This corner bracket joins a rover's wheel drive to its side rail. From its upright axis at axle height, x points to the wheel, y away from the rail and z up. The drive's pad seats at x 13 with a 20 mm spigot, 6 mm long, a 5 mm dowel standing out 8 mm at y −8, z −16.5, and M8 threads at z ±24. Behind the spigot sits a 20 mm cable socket, 17.5 mm high, with a 3 mm peg at y −6; its leads run into the rail. The rail, a 26 × 110 × 1.5 mm tube centred on x 0 and standing from z −45 to 65, ends at y −13 and has M6 clearance holes in its inner wall at y −31 and −53, z ±24. A 22 mm plug closes the top at z 70, and an M6 pull ring hangs at z −45. Expect 255 N upward at x 253, y 20, 180 N sideways at z −250, 54 N m about x, and grit. Four are needed yearly.

The bracket must carry the wheel's tilt into a thin tube and pass a cable on the way. I mill it from 6061-T6 in one piece, since four a year pay for no casting pattern.

The body is a 38 mm round post with two flats at 13 mm, one for the drive and one for the rail's end. A 22.6 × 76 mm tongue reaches 50 mm into the tube, whose inside is 23 mm wide. Tilt at the rail's inner wall is 255 × 0.265 + 180 × 0.25 = 113 N m. Over screw rows 48 mm apart that is 1.2 kN for each of the two M6 threads in the pulled row.

A 20 mm bore, 24 mm deep, takes spigot and socket. A 17 mm bore from the tongue's tip meets it, so the leads never leave the metal. The M8 heads sink into 14 mm counterbores. The top is bored 22 mm for its plug, with an M4 cross hole for a set screw.

CAD program (CadQuery, mm):

```python
"""Right bracket."""

import cadquery as cq

WHEEL_R = 250
AXLE_Z = WHEEL_R
EDGE = 0.5
RAIL_W = 26
RAIL_WALL = 1.5
RAIL_Z = 205
POST_D = 38
POST_TOP = 320
POST_FLAT = 13
PLUG_D = 22
PLUG_DEPTH = 30
POST_COLLAR_D, POST_COLLAR_H, PLUG_SCREW_DROP = 37, 14, 7
SPIGOT_D = 20
CABLE_BORE = 16
POST_SCREW_Z = 24
POST_SEAT = 10.5
PEG_D, PEG_L, PEG_AT = 3, 2.5, 6  # clocks its socket in the post
DOWEL_OUT = 8
DOWEL_AT = (8, 16.5)
DOWEL_HOLE = 5.1
TONGUE_L, TONGUE_H, TONGUE_W = 50, 76, 22.6
TONGUE_SCREWS = [(y, z) for y in (18, 40) for z in (-24, 24)]  # from the rail's end and from the axle
CLEAR = {3: 3.4, 4: 4.5, 5: 5.5, 6: 6.6, 8: 9}


def turned(points):
    """Solid turned about Z from a half section of points (radius, z)."""
    return cq.Workplane("XZ").polyline(points).close().revolve(360, (0, 0), (0, 1))


def blind_hole(d, depth):
    """A drilled hole that goes down from z = 0 and ends in the drill's point."""
    return turned([(0, 0), (d / 2, 0), (d / 2, -depth), (0, -depth - 0.18 * d)])


def tapped(d, depth):
    """A blind thread: the tap drill goes three pitches further."""
    core, end = d - THREAD_PITCH[d], depth + 3 * THREAD_PITCH[d]
    return turned([(0, 0), (d / 2, 0), (d / 2, -depth), (core / 2, -depth), (core / 2, -end), (0, -end - 0.18 * core)])


THREAD_PITCH = {2.5: 0.45, 3: 0.5, 4: 0.7, 5: 0.8, 6: 1, 8: 1.25}
BRACKET_Z = (RAIL_Z - AXLE_Z, POST_TOP - AXLE_Z)
TONGUE_X = RAIL_WALL - RAIL_W / 2
POST_HEAD_D = 14
PULL_RING_THREAD = 10.5
SPIGOT_SEAT_DEPTH = 24
hand = -1

bottom, top = BRACKET_Z

# post with two flats and a turned collar
post = (
    cq.Workplane("XY", origin=(0, 0, bottom))
    .circle(POST_D / 2)
    .extrude(top - bottom)
    .intersect(
        cq.Workplane("XY", origin=(0, 0, bottom))
        .center(POST_FLAT - POST_D / 2, hand * (POST_FLAT - POST_D / 2))
        .rect(POST_D, POST_D)
        .extrude(top - bottom)
    )
    .cut(
        cq.Workplane("XY", origin=(0, 0, top))
        .circle((POST_D + 1) / 2)
        .circle(POST_COLLAR_D / 2)
        .extrude(-POST_COLLAR_H)
    )
)

tongue = (
    cq.Workplane("XY")
    .box(TONGUE_W, TONGUE_L, TONGUE_H)
    .faces(">Y" if hand > 0 else "<Y")
    .edges()
    .chamfer(1)
    .translate((TONGUE_X + TONGUE_W / 2, hand * (POST_FLAT + TONGUE_L / 2), 0))
)
bracket = post.union(tongue)

# spigot seat
bracket = (
    bracket.cut(cq.Workplane("YZ", origin=(POST_FLAT, 0, 0)).circle(SPIGOT_D / 2).extrude(-SPIGOT_SEAT_DEPTH))
    .faces(">X")
    .edges("%CIRCLE")
    .chamfer(EDGE)
)

# cable bore, dowel hole and peg socket
cable = (
    blind_hole(CABLE_BORE + 1, POST_FLAT + TONGUE_L - 2)
    .rotate((0, 0, 0), (1, 0, 0), -hand * 90)
    .translate((0, hand * (POST_FLAT + TONGUE_L), 0))
)
dowel = (
    blind_hole(DOWEL_HOLE, DOWEL_OUT + 1)
    .rotate((0, 0, 0), (0, 1, 0), 90)
    .translate((POST_FLAT, hand * DOWEL_AT[0], hand * DOWEL_AT[1]))
)
peg = (
    blind_hole(PEG_D + 0.1, PEG_L + 0.5)
    .rotate((0, 0, 0), (0, 1, 0), 90)
    .translate((POST_FLAT - SPIGOT_SEAT_DEPTH, hand * PEG_AT, 0))
)
bracket = bracket.cut(cable).cut(dowel).cut(peg)

# cross screws
screws = [(0, i * POST_SCREW_Z) for i in (-1, 1)]
bracket = (
    bracket.cut(cq.Workplane("YZ").pushPoints(screws).circle(CLEAR[8] / 2).extrude(POST_D, both=True))
    .cut(
        cq.Workplane("YZ")
        .pushPoints([(hand * (POST_FLAT + y), z) for y, z in TONGUE_SCREWS])
        .circle(6 / 2)
        .extrude(POST_D, both=True)
    )
    .cut(cq.Workplane("YZ", origin=(-POST_SEAT, 0, 0)).pushPoints(screws).circle(POST_HEAD_D / 2).extrude(-POST_D))
)

# plug with its screw, and the pull ring's thread
bracket = (
    bracket.cut(cq.Workplane("XY", origin=(0, 0, top)).circle(PLUG_D / 2).extrude(-PLUG_DEPTH))
    .cut(cq.Workplane("YZ", origin=(0, 0, top - PLUG_SCREW_DROP)).circle(4 / 2).extrude(-POST_D))
    .cut(tapped(6, PULL_RING_THREAD).rotate((0, 0, 0), (1, 0, 0), 180).translate((0, 0, bottom)))
)

result = bracket
```
